- Crowns a toy robot's head and gives it an expression from behind the eyes.
- Datum: the head bolt's axis. The figure's full height calls for a top 33 mm above it.
- Eye discs, 46.5 mm across, sit in front, centred 32 mm to each side at the datum's height.
- Their pins end in nuts at the same centres, in the brow's own layer. The nuts measure 17 mm over corners.
- The head bolt has a 9 mm thread with upright flats 6.8 mm apart. It passes eye strip, neck and brow, each in contact with the next. The eye strip's hole is keyed to it, 7.1 mm across the flats. Brow and eyes must tip together, and the bolt must not turn in the brow.
- A child may grip it to pose the head.
- Series holes are 9.5 mm, 32 mm apart.
- 50,000 a year.

The brow must rise above the eyes and miss the nuts behind them. A V of two strip arms does this, with their common hole on the head bolt. At 45 degrees each arm's end hole lies 24.5 mm from an eye's centre, just outside the disc, so about half of each lobe shows. The top comes to 32 × sin 45° + 10.5 = 33 mm.

The arms are 21 mm wide, and their edges pass the nuts' corners by about 3.6 mm. Below about 36 degrees they would strike them.

The common hole is keyed at 7.1 mm across its flats, so the brow follows the bolt within about three degrees, and the eyes, whose strip is keyed alike, within about six. A 14 mm radius fills the notch, where a grip on one lobe would bend it most.

HDPE, 2.5 mm thick, gives when pulled. The two-plate mould is gated at the V's foot, which the neck hides.

CAD program (CadQuery, mm):

```python
"""Brow. Two short strips in a V, with their common hole at the origin. The head's bolt keys it to the eye strip. Drawn lying flat: on the robot +y is up and +z faces forward."""

from math import cos, radians, sin, tan
import cadquery as cq

PITCH = 16
SPAN = 2 * PITCH  # from hole to hole along a strip
HOLE = 9.5
WIDTH = 21
T = 2.5  # every strip, plate and bracket; the strips are meant to bend
EDGE_R = 0.8
SLOT_L, SLOT_W = 13, 3.6
DRAFT, CORE_DRAFT = 1, 0.6
FLATS = 6.8
KEY_PLAY = 0.3  # across the flats of a keyed hole, which keeps a pivot's bolt from turning in its nut
BROW_ANGLE, BROW_NOTCH_R = 45, 14
LEAN = tan(radians(CORE_DRAFT))


def flatted(d, across, length):
    """A circle with two flats toward -x and +x, drafted both ways from y = 0: the section of a shank, and of a keyed hole."""
    x = across / 2
    flats = (
        cq.Workplane("XY")
        .polyline([(x, 0), (x - d * LEAN, d), (d * LEAN - x, d), (-x, 0), (d * LEAN - x, -d), (x - d * LEAN, -d)])
        .close()
        .extrude(length)
    )
    return cq.Workplane("XY").circle(d / 2).extrude(length).intersect(flats)


def on_strip(side, along, across):
    """A point of the right (side = 1) or left (side = -1) strip, across being positive toward the notch."""
    a = radians(BROW_ANGLE)
    return side * (along * cos(a) - across * sin(a)), along * sin(a) + across * cos(a)


r = WIDTH / 2
notch_end = (r + BROW_NOTCH_R) * tan(radians(BROW_ANGLE))
notch_bottom = (r + BROW_NOTCH_R) / cos(radians(BROW_ANGLE)) - BROW_NOTCH_R

# A flat moulding on z = 0, drafted both ways from its middle, with round edges
brow = (
    cq.Workplane("XY", origin=(0, 0, T / 2))
    .moveTo(*on_strip(1, SPAN, -r))
    .threePointArc(on_strip(1, SPAN + r, 0), on_strip(1, SPAN, r))
    .lineTo(*on_strip(1, notch_end, r))
    .threePointArc((0, notch_bottom), on_strip(-1, notch_end, r))
    .lineTo(*on_strip(-1, SPAN, r))
    .threePointArc(on_strip(-1, SPAN + r, 0), on_strip(-1, SPAN, -r))
    .lineTo(*on_strip(-1, 0, -r))
    .threePointArc((0, -r), on_strip(1, 0, -r))
    .close()
    .extrude(T / 2, taper=DRAFT)
    .mirror("XY", (0, 0, T / 2), union=True)
    .faces("<Z or >Z")
    .edges()
    .fillet(EDGE_R)
)

# The end hole and the slot of a strip along +x, wider toward z = 0
hole = cq.Workplane("XY", origin=(SPAN, 0, T)).circle(HOLE / 2).extrude(-T, taper=-DRAFT)
slot_outline = cq.Sketch().rect(SLOT_L, SLOT_W).vertices().fillet(EDGE_R)
slot = cq.Workplane("XY", origin=(PITCH, 0, T)).placeSketch(slot_outline).extrude(-T, taper=-DRAFT)

for angle in (BROW_ANGLE, 180 - BROW_ANGLE):
    brow = brow.cut(hole.rotate((0, 0, 0), (0, 0, 1), angle))
    brow = brow.cut(slot.rotate((0, 0, 0), (0, 0, 1), angle))

result = brow.cut(flatted(HOLE, FLATS + KEY_PLAY, T))
```
